Design the panel that closes the lower side of a benchtop chiller; each machine takes two, 4,000 a year, and the second side is the first turned half round. Heights are from the underside of the base, lengths from its middle. An upright frame wall, 1.5 mm thick, has two slots 18.6 mm long and 1.5 high, centred at 274.5 mm height and at -73 and +67 mm. The base has 3.3 mm pilot holes at -140, 0 and +140 mm, 6 mm inboard of the wall's outer face. The panel's outside should lie 15 mm out from that face, and pipes reach 11 mm out. End covers, fitted after the panel, leave 402 mm of length. It carries nothing but a hand's push, is wiped with 70% ethanol, and no fixing may show on its face.

Ethanol and a visible face point to brushed 304 stainless steel. At 1 mm it clears the pipes by almost 3 mm, and the folded edges stiffen it.

The panel is a lasered blank with two bends. The top edge turns in 14.7 mm and ends 0.3 mm from the frame wall. Two flat hooks are cut in that same flange, so they need no extra bend. Each is 14 mm long, enters its slot and slides 6 mm, after which its tip reaches 4.7 mm past the slot's end behind the wall.

The bottom flange is 28 mm wide and lies under the base. Three 4.5 mm holes take tapping screws from below, out of sight, and these also stop the hooks from sliding back. The panel is 400 mm long, which leaves 1 mm at each end cover. The top bend has a 6 mm outside radius, the bottom one 2 mm.

The part in CadQuery (millimetres):

```python
"""Side panel.

z = 0 lies 10 below the base's underside, the base's middle is at y = 225,
and the frame wall's outer face is at x = 95.
"""

import cadquery as cq

WIDTH = 220
DEPTH = 450
SKIN = 1
SHEET = 1.5
END = 25
CORNER = 6
SKIRT_Z = 9
LOWER_Z = 285
WAIST_X = 95
HALF, MIDDLE = WIDTH / 2, DEPTH / 2
RETURN_X = WAIST_X + 0.3  # inner edge of the side panels' turned-in flanges
CLEAR = 4.5
BASE_Z = 10
PANEL_SCREW_X = 89
PANEL_SCREW_YS = (-140, 0, 140)
HOOK_YS = (-70, 70)

bend = 2  # outside radius at the skirt

panel = (
    cq.Workplane("XZ", origin=(0, DEPTH - END, 0))
    .moveTo(PANEL_SCREW_X - 7, SKIRT_Z)
    .lineTo(HALF - bend, SKIRT_Z)
    .tangentArcPoint((bend, bend))
    .lineTo(HALF, LOWER_Z - CORNER)
    .tangentArcPoint((-CORNER, CORNER))
    .lineTo(RETURN_X, LOWER_Z)
    .lineTo(RETURN_X, LOWER_Z - SKIN)
    .lineTo(HALF - CORNER, LOWER_Z - SKIN)
    .tangentArcPoint((CORNER - SKIN, SKIN - CORNER))
    .lineTo(HALF - SKIN, SKIRT_Z + bend)
    .tangentArcPoint((SKIN - bend, SKIN - bend))
    .lineTo(PANEL_SCREW_X - 7, SKIRT_Z + SKIN)
    .close()
    .extrude(DEPTH - 2 * END)
)

inside = WAIST_X - SHEET - 0.3
for y in HOOK_YS:  # hooks that slide behind the frame wall
    hook = (
        cq.Workplane("XY", origin=(0, MIDDLE + y, LOWER_Z))
        .polyline([(RETURN_X, -3), (RETURN_X, 6), (inside, 6), (inside, 11), (inside - 3.5, 11), (inside - 3.5, -3)])
        .close()
        .extrude(-SKIN)
    )
    panel = panel.union(hook)

screw_holes = (
    cq.Workplane("XY", origin=(0, 0, BASE_Z))
    .pushPoints([(PANEL_SCREW_X, MIDDLE + y) for y in PANEL_SCREW_YS])
    .circle(CLEAR / 2)
    .extrude(-SKIN)
)

result = panel.cut(screw_holes)
```
